We need the seat for one linear rail of a travelling robot. It lies along a square tube that is neither straight nor flat enough, and no mill of ours is that long.

Measure x from the beam's middle and y from mid-length. The tube's top is flat from x = 91 to 159 mm. The rail is 34 mm wide, centred on x = 115, and 3,840 mm long. Its 48 M8 screws stand at 80 mm pitch, the first 40 mm from the end, and pass through your part into the tube. The rail's underside comes 10 mm above the tube. Poured epoxy at least 3 mm thick will fill the gap below your part once it is level within 0.05 mm.

The rail's blocks pass 6.5 mm above the seat and press with up to 56 kN. Dry hall; 10 a year.

The seat has to be adjusted on site, so it should be thin enough to follow its supports and smooth as bought. Bright flat of S235, 65 x 6 mm, does both. It is sawn to 3,840 mm and drilled in a jig that steps along it. Six millimetres leaves 4 mm for the epoxy.

Levelling is by M6 set screws through the strip, in pairs at x = 95 and 141. Both rows stand over the tube's flat and beside the rail, which covers 98 to 132. Flush with the top, they also clear the blocks.

Nine pairs at 470 mm pitch hold it. Between inner pairs the strip sags about 0.016 mm under its own weight; the two end spans sag about 0.04 mm, so those are measured first. The rail's screws pass through 9 mm holes. In service the epoxy carries most of the load.

The model, in CadQuery:

```python
"""Rail strip."""

import cadquery as cq

CLEAR = {3: 3.4, 4: 4.5, 5: 5.5, 6: 6.6, 8: 9, 10: 11, 12: 13.5, 14: 15.5}
STRIP_T = 6
BED_X = (91, 149)
RAIL_STRIP_W = 65
LEVEL_XS = (95, 141)
LEVEL_PITCH = 470
LEVELS = 9
RAIL_X = 115
RAIL_PITCH = 80
RAIL_LENGTH = 3840
RAIL_HOLES = [RAIL_PITCH * (k + 0.5) - RAIL_LENGTH / 2 for k in range(RAIL_LENGTH // RAIL_PITCH)]

LEVEL_YS = [LEVEL_PITCH * (k - (LEVELS - 1) / 2) for k in range(LEVELS)]
STRIP_HOLES, LEVEL_HOLES = [(RAIL_X, y) for y in RAIL_HOLES], [(x, y) for x in LEVEL_XS for y in LEVEL_YS]
width = RAIL_STRIP_W

result = (
    cq.Workplane("XY")
    .center(BED_X[1] - width / 2, 0)
    .rect(width, RAIL_LENGTH)
    .extrude(STRIP_T)
    .faces(">Z")
    .workplane(origin=(0, 0, STRIP_T))
    .pushPoints(STRIP_HOLES)
    .hole(CLEAR[8], STRIP_T)
    .pushPoints(LEVEL_HOLES)
    .hole(6, STRIP_T)
)
```
